A driverless truck docks against a charger, whose spring contacts press on two of these pieces in the truck's nose.

- Current 30 A at 48 V, for hours at a time.
- The charger's contact is 15 mm square. It may land 30 mm off to either side and 4 mm high or low.
- The two pieces lie one above the other, centres 30 mm apart, with at least 5 mm between them.
- Each lies in a pocket 3 mm deep in an insulating panel and must stand at least 1 mm proud of it.
- Two M5 screws, 54 mm apart, hold it; one also carries the cable.
- The contact slides over the face, so nothing may stand up from it.
- 600 a year.

The landing area sets the face. A 15 mm contact 30 mm off line needs 37.5 mm to either side, so I make the bar 86 mm long. In height it needs 23 mm, and 24 mm still leaves 6 mm to the neighbour at 30 mm pitch.

It is copper, laser-cut. The current would be content with far less: 30 A over 24 x 5 mm is 0.25 A/mm², and the bar stays cool. The 5 mm thickness is there for the screws and the pocket. An M5 countersunk head takes nearly 3 mm and leaves copper under it to clamp on, and 5 mm in a 3 mm pocket stands 2 mm proud.

Both screws are sunk flush, so the charger's contact slides across them. The corners have a 5 mm radius, which the contact clears at its worst position. There it also covers a screw's head, but more than half of its face still lies on copper.

The part in CadQuery (millimetres):

```python
"""Charging bar."""

import cadquery as cq

SIDES = (-1, 1)
CLEAR = {3: 3.4, 4: 4.5, 5: 5.5, 6: 6.6, 8: 9, 10: 11}  # clearance holes
SUNK = 2.24  # head of an ISO 10642 screw, in diameters
BAR_L = 86
BAR_W = 24
BAR_T = 5
BAR_SCREWS = 54


def countersinks(body, d, z, points):
    return (
        body.copyWorkplane(cq.Workplane("XY", origin=(0, 0, z)))
        .pushPoints(points)
        .cskHole(CLEAR[d], SUNK * d, 90)
    )


def make_charging_bar():
    bar = (
        cq.Workplane("XY")
        .box(BAR_L, BAR_W, BAR_T, centered=(True, True, False))
        .edges("|Z")
        .fillet(5)
    )
    return countersinks(bar, 5, BAR_T, [(s * BAR_SCREWS / 2, 0) for s in SIDES])


result = make_charging_bar()
```
